The emergency stop of a furry robot is hidden in its stub tail. A slap on the tail must press the button, and turning the tail must release it. This part fills the tail.

Heights are from the tail's flat seat on the rump.
- Button: a mushroom head 40 mm across, from 12 to 31 mm high, on the tail's axis; it moves 5 mm inward, and is freed by a twist.
- Plush cover: inside it is a rounded dome, 88 mm wide, 72 mm the other way and 46 mm high.
- Slaps reach 300 N, from any hand, and often off-centre.
- The tail's own weight, or a stroke, mustn't trip the stop.

One per robot, 60 a year.

Foam passes a slap on to the button, yet gives under a stroke. It is moulded to the cover's dome, with a blind pocket from below for the mushroom.

The pocket is 44 mm wide at the seat and 42 mm near its end, so the 40 mm head has 1 to 2 mm of air round it. It is 32 mm deep, 1 mm more than the head's height, and the tail rests on its seat instead of on the button. Above lie 14 mm of foam, which spread an off-centre blow over the head.

For the release, a hand squeezes the tail until the foam grips the mushroom, and turns both. At least 8 mm of foam stays round the pocket, and the oval outline, 88 by 72 mm, gives fingers something to turn. The pocket's inner corner is bevelled by 4 mm, as the mushroom's rim is round there.

CAD program (FreeCAD, mm):

```python
"""Tail stuffing. The stop button's mushroom lies in it: a slap on the tail stops the robot, and a twist of the tail frees the button."""

import math
import FreeCAD as App
import Part
from FreeCAD import Vector

FUR = 2
FAR = 800
TAIL = ((0, 0, 10), (46, 38, 38))
STOP_POCKET = (44, 32)


def sections(half, depth, steps, around):
    """Rings on the oval, taken in by depth."""
    rx, ry, rz = half
    rings = []
    for k in range(steps):
        a = math.pi - math.pi * (k + 0.25) / (steps - 0.5)
        ring = []
        for j in range(around):
            t = math.tau * j / around
            p = Vector(-rx * math.sin(a) * math.cos(t), -ry * math.sin(a) * math.sin(t), rz * math.cos(a))
            n = Vector(p.x / rx ** 2, p.y / ry ** 2, p.z / rz ** 2).normalize()
            ring.append(p - n * depth)
        rings.append(ring)
    return rings


def spline(points, slopes):
    """The smooth cubic through the points, one unit of parameter apart, that keeps the first and the last slope."""
    last = len(points) - 1
    slopes = list(slopes)
    for _ in range(30):
        for i in range(1, last):
            slopes[i] = ((points[i + 1] - points[i - 1]) * 3 - slopes[i - 1] - slopes[i + 1]) * 0.25
    poles = [points[0], points[0] + slopes[0] * (1 / 3)]
    for i in range(1, last):
        poles.append(points[i] * 2 - points[i + 1] + (slopes[i] * 2 + slopes[i + 1]) * (1 / 3))
    poles += [points[last] - slopes[last] * (1 / 3), points[last]]
    curve = Part.BSplineCurve()
    curve.buildFromPolesMultsKnots(poles, [4] + [1] * (last - 1) + [4], [float(i) for i in range(last + 1)], False, 3)
    return curve.toShape()


def lofted(rings):
    """The solid through the rings."""
    wires = []
    for ring in rings:
        points = ring
        if ring is rings[0] or ring is rings[-1]:
            # the end rings are flat, so that they can be closed
            middle = sum(points, Vector()) * (1 / len(points))
            up = (points[0] - middle).cross(points[len(points) // 4] - middle).normalize()
            points = [p - up * (p - middle).dot(up) for p in points]
        half, loop = len(points) // 2, points * 2
        ways = [((loop[k + 1] - loop[k - 1]) * 8 - loop[k + 2] + loop[k - 2]) * (1 / 12) for k in range(len(points) + 1)]
        wires.append(Part.Wire([spline(loop[k:k + half + 1], ways[k:k + half + 1]) for k in (0, half)]))
    return Part.makeLoft(wires, True, False, False, 8)


def egg(centre, half, depth=0, steps=16, around=24):
    """One lump as a solid, taken in by depth."""
    return lofted(sections(half, depth, steps, around)).translated(Vector(*centre))


def stop_pocket():
    wide, deep = STOP_POCKET
    chamfer = 4
    foot = Vector(wide / 2, 0, 0)
    corner = Vector(wide / 2 - 1, 0, deep)
    down = (foot - corner).normalize()
    profile = Part.makePolygon([
        Vector(0, 0, 0),
        foot,
        corner + down * chamfer,
        corner - Vector(chamfer, 0, 0),
        Vector(0, 0, deep),
        Vector(0, 0, 0),
    ])
    return Part.Face(profile).revolve(Vector(0, 0, 0), Vector(0, 0, 1), 360)


stuffing = egg(*TAIL, FUR)
stuffing = stuffing.common(Part.makeBox(2 * FAR, 2 * FAR, FAR, Vector(-FAR, -FAR, 0)))
stuffing = stuffing.cut(stop_pocket())

result = stuffing
Part.show(result)
```
